- Lifts one corner of a 39 g indoor flying toy. Turns clockwise seen from above.
- Datum: the motor's top face and its shaft axis.
- Shaft: plain, 1.0 mm across, stands 5 mm out of that face. The motor is backed from below while the part goes on.
- Duty: 10 g of lift at 28,100 rpm in a hover, 15 g at 34,800 rpm, both left after the cage has taken 15 % of the blades' pull; torque up to 0.74 mN m.
- Fixed parts: a motor cap up to 1.2 mm above the face, a rim lug 22.2 mm from the axis, a lattice from 14 mm above the face. The next rotor's axis is 47 mm away.
- Hits furniture and floors; must come off for replacement.
- Needed: 400,000 a year.

With a lug 22.2 mm away I take a 20 mm radius, which leaves 2.2 mm at the tip. Two blades are enough and mould simply. Their pitch falls from 34° near the hub to 11° at the tip, because the tip moves fastest; they are widest, 7.2 mm, just past half radius.

PP survives knocks by bending. At full speed a blade of about 0.075 g pulls with some 11 N. Over 2.1 mm² at the root that is about 5 MPa, little for PP. Measured along the axis, the blade is 0.9 mm thick in the middle and 0.6 mm at its edges so that it fills when injection moulded.

The 3.6 mm hub has a blind bore 3.6 mm deep. It bottoms on the shaft's end, which sets the hub 1.4 mm above the motor, clear of the cap. Three flats, 0.92 mm across their inscribed circle, crush on the shaft; between them the bore is relieved to 1.1 mm, so the hub is not stretched all round.

The part in build123d (millimetres):

```python
"""Propeller CW. Z = 0 is the hub's underside, 1.4 mm above the motor's top face; Z points up, along the shaft."""

import functools
import math
from build123d import *

MARK_DIAMETER, MARK_HEIGHT = 1, 0.3  # a dot on each blade of the anticlockwise propeller; this one has none
SHAFT = 1
PROP_RADIUS = 20
PROP_HUB, PROP_HUB_HEIGHT = 3.6, 5.5
PROP_BORE, PROP_GRIP, PROP_BORE_DEPTH = 1.1, 0.08, 3.6  # three flats in the bore, round 0.92 +-0.03, crush on the motor's 1 mm shaft
BLADE_Z = 3.5
BLADE_THICKNESS, BLADE_LAND, BLADE_CAMBER = 0.9, 0.6, 0.05
BLADE = [(1, 2.2, 30), (3, 3.1, 34), (5, 4.6, 32), (8, 6.4, 25), (11, 7.2, 19), (14, 7.1, 15), (17, 6.1, 13), (19, 4.5, 11), (PROP_RADIUS, 2.6, 11)]  # radius, width, angle


def turned(angles):
    return Locations(*[Rot(Z=angle) for angle in angles])


def spun(*profile):
    """A round solid about Z from (radius, height) corners."""
    with BuildPart() as part:
        with BuildSketch(Plane.XZ):
            Polygon(*profile, align=None)
        revolve(axis=Axis.Z)
    return part.part


def mark(z):
    """The dot of an anticlockwise rotor, on a face at height z."""
    return spun((0, z - 0.3), (MARK_DIAMETER / 2 + 0.1, z - 0.3), (MARK_DIAMETER / 2 - 0.1, z + MARK_HEIGHT), (0, z + MARK_HEIGHT))


def blade_line(radius, width, angle):
    """Trailing edge, middle and leading edge of a clockwise blade's mean line, as (y, z)."""
    rise = width / 2 * math.tan(math.radians(angle))
    return [(width / 2, BLADE_Z - rise), (0, BLADE_Z + BLADE_CAMBER * width), (-width / 2, BLADE_Z + rise)]


def blade():
    with BuildPart() as part:
        for row in BLADE:
            trail, middle, lead = blade_line(*row)
            with BuildSketch(Plane.YZ.offset(row[0])):
                with BuildLine():
                    back, face = [[(trail[0], trail[1] + way * BLADE_LAND / 2), (0, middle[1] + way * BLADE_THICKNESS / 2), (lead[0], lead[1] + way * BLADE_LAND / 2)] for way in (1, -1)]
                    Bezier(back[0], (0, 2 * back[1][1] - (back[0][1] + back[2][1]) / 2), back[2])
                    Line(back[2], face[2])
                    Bezier(face[2], (0, 2 * face[1][1] - (face[0][1] + face[2][1]) / 2), face[0])
                    Line(face[0], back[0])
                make_face()
        loft()
    return part.part


def prop_hub():
    radius = PROP_HUB / 2
    with BuildPart() as part:
        add(spun((0, 0), (radius - 0.05, 0), (radius, BLADE_Z), (radius - 0.05, PROP_HUB_HEIGHT), (0, PROP_HUB_HEIGHT)))
        fillet(part.edges().group_by(Axis.Z)[-1], 0.8)
    return part.part


@functools.cache
def clockwise_propeller(marked):
    """Hub and two blades; marked, each blade has a dot on its back."""
    radius, width, _ = BLADE[3]
    with BuildPart() as propeller:
        add(prop_hub())
        with turned((0, 180)):
            add(blade())
        if marked:
            with PolarLocations(radius, 2):
                add(mark(BLADE_Z + BLADE_CAMBER * width + BLADE_THICKNESS / 2))
        with BuildSketch():
            Circle(PROP_BORE / 2)
            RegularPolygon((SHAFT - PROP_GRIP) / 2, 3, major_radius=False, mode=Mode.INTERSECT)
        extrude(amount=PROP_BORE_DEPTH, mode=Mode.SUBTRACT)
        add(spun((0, 0), (PROP_BORE / 2 + 0.25, 0), (0, PROP_BORE / 2 + 0.25)), mode=Mode.SUBTRACT)
    return propeller.part


result = clockwise_propeller(False)
```
